In each motor pod of a drone, three motor leads end in ring lugs above a closed controller box. A conductor must bring each phase up from the circuit board inside.

- The board is 1.6 mm thick, with three plated holes of 4.1 mm, 10 mm apart. Nothing may project below it.
- The lug's underside lies 17.4 mm above the board's upper face. Its ring is 8 mm across, for an M4 screw that reaches 7 mm below the lug.
- On the way up, the three conductors pass a slot in the box's lid, 30 × 10 mm with round ends, and must not touch it. A rubber mat seals round each one above the lid.
- Current is 40 A lasting and 80 A for 5 s.
- Leads are unscrewed for service.
- Three per pod and six pods make 3,600 a year.

The job is to carry 80 A over 17.4 mm and to hold the lug's screw. A turned post does both in one piece. C360 brass cuts cleanly on a bar lathe, and tin plating lets it take solder.

The body is 7 mm in diameter. That leaves 1.5 mm to the lid's slot all round and 3 mm between neighbours, and gives the mat a smooth round surface to grip. Along the M4 thread 26 mm² of brass remain. The whole post has about 0.05 mΩ, so it makes under 0.1 W at 40 A.

Below, a 4 mm pin fills the board's hole and ends flush with its underside. The shoulder above it stands on the board and sets the height. The screw's clamping force closes between its head and the thread, but its torque, 1.2 N m, goes down to the board, and only solder keeps the round post from turning. In the hole alone the solder would bear 37 MPa in shear, and it holds about 30. With the shoulder soldered too it bears 12 MPa. So each hole needs a bare copper ring 8 mm across on the board's upper face, and solder must fill the joint under the whole shoulder.

The thread is 9 mm deep, so the screw clamps the lug before it reaches the bottom. The edges have 0.3 mm chamfers, which spare the mat and start the pin.

The part in CadQuery (millimetres):

```python
"""Phase post."""

import cadquery as cq

MOTOR_Z = 45
GASKET_T = 1
BOARD_T = 1.6
ESC_Z = 27
TERMINAL_D = 7
TERMINAL_PIN = 4
TERMINAL_TAPPED = 9
TERMINAL_H = MOTOR_Z + GASKET_T - ESC_Z - BOARD_T
BUSH_EDGE = 0.3

post = (
    cq.Workplane("XY")
    .circle(TERMINAL_D / 2)
    .extrude(TERMINAL_H)
    .faces(">Z")
    .chamfer(BUSH_EDGE)
    .faces("<Z")
    .workplane()
    .circle(TERMINAL_PIN / 2)
    .extrude(BOARD_T)
    .faces("<Z")
    .chamfer(BUSH_EDGE)
    .faces(">Z")
    .workplane()
    .hole(4, TERMINAL_TAPPED)  # M4
)

result = post
```
